- Shows the hours on a large wall clock. It is pushed on from the front and must still turn on its tube by hand, so that it can be set.
- Heights count from the shoulder of the movement's acetal hour tube. Above it the tube is 5 mm in diameter and 3 mm long, and its last 0.6 mm tapers to 4.8 mm.
- A brass shaft turns inside the tube with 0.2 mm of play, so the tube must not be squeezed hard.
- Below: axle heads up to 2.6 mm under the shoulder. Above: a weight on the minute hand, from 4.2 mm up. Keep 2 mm clear of both.
- A frame ring starts at radius 131.5 mm; the tip stays inside it.
- The tube can turn 18 N mm.
- Rooms at 10 to 35 °C; 20,000 a year.

A rigid collar would be either loose or too tight on a plastic tube, so this hub grips with springs. Four jaws, 2.4 mm wide, are turned down from the 0.5 mm aluminium sheet. They lean in by 5 degrees to a mouth of 4.9 mm, which the tube's 4.8 mm tip enters and its 5 mm seat spreads. Slits 0.8 mm wide run out to a radius of 6.5 mm, so each jaw sits on a springy tongue.

I estimate 6.7 N a jaw, still to be tested. That holds 4 × 6.7 × 0.2 × 2.5 = 13 N mm, against 0.35 from the hand's own weight.

The jaws stop on the shoulder and carry the blade from 1.2 to 1.7 mm above it. That is 3.8 mm over the axle heads and 2.5 mm under the weight. The spade blade reaches 117 mm from the pivot, with a round tail behind. A progressive die slits, bends and blanks it, and black paint follows, with the jaws masked.

The part in CadQuery (millimetres):

```python
"""Hour hand. z = 0 is the back of the blade, 1.2 mm above the tube's shoulder, and z points toward the viewer."""

from math import cos, radians, sin, tan
import cadquery as cq

HAND_T, TAIL_AT, TAIL_R, TAIL_ANGLE = 0.5, -58.5, 11.3, 60
TAIL = [[(3.6, -45), (4, -41), (4.8, -38.5)], [(2.4, -33.5), (1.3, -26), (1.2, -13.5)]]
HOUR_BLADE = [[(7.5, -8), (10.5, 0), (8.5, 8), (4.5, 17), (1.9, 31), (3, 42), (5.2, 49.5)], [(3.3, 52), (3.6, 55.5)],
              [(9, 59.5), (13, 66), (10.5, 73), (5.5, 82), (2, 93), (0.9, 116)]]
COLLAR_BORE, COLLAR_L = 4.9, 1.2  # the hour hand's slit collar, at its mouth 0.1 under the plastic hour tube
JAWS, JAW_W, JAW_LEAN, JAW_BEND = 4, 2.4, 5, 0.5  # its jaws lean inward and grip with their tips
SLIT_W, SLIT_END, SLIT_CORNER = 0.8, 6.5, 0.3  # the slits run on into the hub, so each jaw springs on a tongue
JAW_TIP = (COLLAR_BORE + HAND_T) / 2
JAW_KNEE = JAW_TIP + (COLLAR_L + HAND_T / 2) * tan(radians(JAW_LEAN))
JAW_ANGLES = [360 / JAWS * (k + 0.5) for k in range(JAWS)]


def hand_blank(blade):
    """A spade hand that points to twelve, with a round counterweight."""
    angle = radians(TAIL_ANGLE)
    half = (
        cq.Workplane("XY")
        .moveTo(0, TAIL_AT - TAIL_R)
        .threePointArc((TAIL_R, TAIL_AT), (TAIL_R * cos(angle), TAIL_AT + TAIL_R * sin(angle)))
    )
    for run in TAIL + blade:
        half = half.spline(run, includeCurrent=True)
    width, length = blade[-1][-1]
    bulge = width * sin(radians(45))
    half = half.threePointArc((bulge, length + bulge), (0, length + width)).close().extrude(HAND_T)
    return half.mirror("YZ", union=True)


def collar_window(tips):
    """The opening in the hour hand's hub, into which a flat tongue for each jaw reaches as far as the radius tips."""
    arm_w = JAW_W + 2 * SLIT_W
    tongues = (
        cq.Workplane("XY")
        .polarArray(tips + SLIT_END / 2, 0, 360, JAWS)
        .rect(SLIT_END, JAW_W)
        .extrude(HAND_T)
    )
    return (
        cq.Workplane("XY")
        .box(2 * SLIT_END, arm_w, HAND_T, centered=(True, True, False))
        .union(cq.Workplane("XY").box(arm_w, 2 * SLIT_END, HAND_T, centered=(True, True, False)))
        .edges("|Z")
        .filter(lambda corner: corner.Center().Length < SLIT_END)
        .fillet(SLIT_CORNER)
        .cut(tongues)
        .edges("|Z")
        .filter(lambda corner: corner.Center().Length > SLIT_END)
        .fillet(SLIT_CORNER)
        .rotate((0, 0, 0), (0, 0, 1), JAW_ANGLES[0])
    )


middle, root = HAND_T / 2, JAW_KNEE + JAW_BEND + HAND_T
hand = hand_blank(HOUR_BLADE).cut(collar_window(root))

lean = radians(JAW_LEAN)
mitre = middle * tan(radians(45 - JAW_LEAN / 2))
tip_x, tip_z = middle * cos(lean), middle * sin(lean)
jaw = (
    cq.Workplane("XZ")
    .polyline([
        (root, 0),
        (root, HAND_T),
        (JAW_KNEE - mitre, HAND_T),
        (JAW_TIP - tip_x, -COLLAR_L + tip_z),
        (JAW_TIP + tip_x, -COLLAR_L - tip_z),
        (JAW_KNEE + mitre, 0),
    ])
    .close()
    .extrude(JAW_W / 2, both=True)
    .edges("|Y")
    .edges(cq.selectors.NearestToPointSelector((JAW_KNEE - mitre, 0, HAND_T)))
    .fillet(JAW_BEND + HAND_T)
    .edges("|Y")
    .edges(cq.selectors.NearestToPointSelector((JAW_KNEE + mitre, 0, 0)))
    .fillet(JAW_BEND)
)
for angle in JAW_ANGLES:
    hand = hand.union(jaw.rotate((0, 0, 0), (0, 0, 1), angle))

result = hand
```
